The fixed half of a brushless outrunner is built on this part, which joins the rotor's bearings and the wound stator to a quadcopter's arm. Heights count from the arm's top face: the arm is 6 mm thick with four 3.2 mm holes on a 16 mm circle for M3 × 10 screws from below, the stator has an 11 mm bore from 6.8 to 13.8 mm with coils hanging down to 5.1 mm, and two 4 × 9 × 4 mm ball bearings must fit between the shaft's end washer at 2.9 mm and its shoulder at 14.2 mm. The rotor pulls up with 17 N at 30,000 rpm, the motor warms to about 80 °C, and 2,000 are needed a year.

Both bearings have to share one axis with the stator, so the tube and its seats are turned from 7075-T6 bar. The feet are then milled.

The bearings go in from opposite ends against an 8 mm land between them. The rotor's upward pull drives the lower one into that land, not out of its seat. The seats are bored to 8.987 mm, about 0.009 mm tight on an average bearing when cold. At 80 °C the aluminium outgrows the steel rings by 9 × 60 × 11 × 10⁻⁶ = 0.006 mm, so an average pair keeps about 0.003 mm of grip, and the loosest may lose theirs. A loose outer ring would creep round and wear its seat, so the press fit alone isn't enough: both rings go in with a thin film of bearing retaining compound on their outsides. The seat's mouth scrapes the surplus back, where it is wiped off before it can reach the balls, and the compound sets before the rotor goes in.

The tube is 10.96 mm outside, which leaves room for glue in the stator and a wall of 1 mm. A 12 mm neck below it sets the stator's height.

The four feet are 4 mm thick and tapped through. The M3 × 10 screws rise 4 mm out of the arm, so they use the full thread and end flush, 1.1 mm under the coils.

The model, in build123d:

```python
"""Motor base. Four tapped feet and the tube that holds both bearings and carries the stator."""

import math
from build123d import *

MOTOR_PCD = 16
STATOR_Z = (6.8, 13.8)
STATOR_BORE = 11
BOND = 0.02
FOOT_T, FOOT_D, BASE_WAIST_D, NECK_D, TUBE_TOP = 4, 6, 13, 12, 14.2  # the motor screws end flush with the feet, 1.1 under the coils
BEARING = (4, 9, 4)
LOWER_BEARING_Z, UPPER_BEARING_Z, LAND_D, SEAT_D = 3, TUBE_TOP - BEARING[2], 8, 8.987  # press seats on the tight side of N7, since the tube grows more than the rings when warm; retaining compound on the outer rings holds the loosest
UP = (Align.CENTER, Align.CENTER, Align.MIN)


def turned(point, angle):
    c, s = math.cos(math.radians(angle)), math.sin(math.radians(angle))
    return (point[0] * c - point[1] * s, point[0] * s + point[1] * c, *point[2:])


def outline(corners, radius=0):
    """A face through (x, y) or (x, y, corner radius)."""
    points, edges, ends = [Vector(c[:2]) for c in corners], [], []
    for k, (p, corner) in enumerate(zip(points, corners)):
        r = corner[2] if len(corner) > 2 else radius
        back, ahead = (points[k - 1] - p).normalized(), (points[(k + 1) % len(points)] - p).normalized()
        run = r / math.tan(math.radians(back.get_angle(ahead)) / 2) if r else 0
        ends.append((p + back * run, p + ahead * run))
        if r:
            edges.append(Edge.make_tangent_arc(ends[-1][0], -back, ends[-1][1]))
    edges += [Edge.make_line(ends[k - 1][1], ends[k][0]) for k in range(len(ends))]
    face = Face(Wire(edges))
    return face if face.normal_at().Z > 0 else -face


def lathe(profile):
    """The half section (radius, z) of a round piece."""
    return Plane.XZ * outline(profile)


MOTOR_HOLES = [turned((MOTOR_PCD / 2, 0), 45 + 90 * k) for k in range(4)]

with BuildPart() as base:
    with BuildSketch() as feet:
        Circle(BASE_WAIST_D / 2)
        for angle in (45, 135):
            SlotCenterToCenter(MOTOR_PCD, FOOT_D, rotation=angle)
        fillet([v for v in feet.vertices() if math.hypot(v.X, v.Y) < BASE_WAIST_D / 2 + 0.1], 2.2)
    extrude(amount=FOOT_T)
    tube = STATOR_BORE / 2 - BOND
    revolve(lathe([(0, FOOT_T), (NECK_D / 2, FOOT_T), (NECK_D / 2, STATOR_Z[0]), (tube, STATOR_Z[0]), (tube, TUBE_TOP - 0.3),
                   (tube - 0.3, TUBE_TOP), (0, TUBE_TOP)]), Axis.Z)
    seat, land = SEAT_D / 2, LOWER_BEARING_Z + BEARING[2]
    revolve(lathe([(0, 0), (seat + 0.3, 0), (seat, 0.3), (seat, land), (LAND_D / 2, land), (LAND_D / 2, UPPER_BEARING_Z), (seat, UPPER_BEARING_Z),
                   (seat, TUBE_TOP - 0.3), (seat + 0.3, TUBE_TOP), (0, TUBE_TOP)]), Axis.Z, mode=Mode.SUBTRACT)
    with Locations(*MOTOR_HOLES):
        Cylinder(1.5, FOOT_T, align=UP, mode=Mode.SUBTRACT)

result = base.part
```
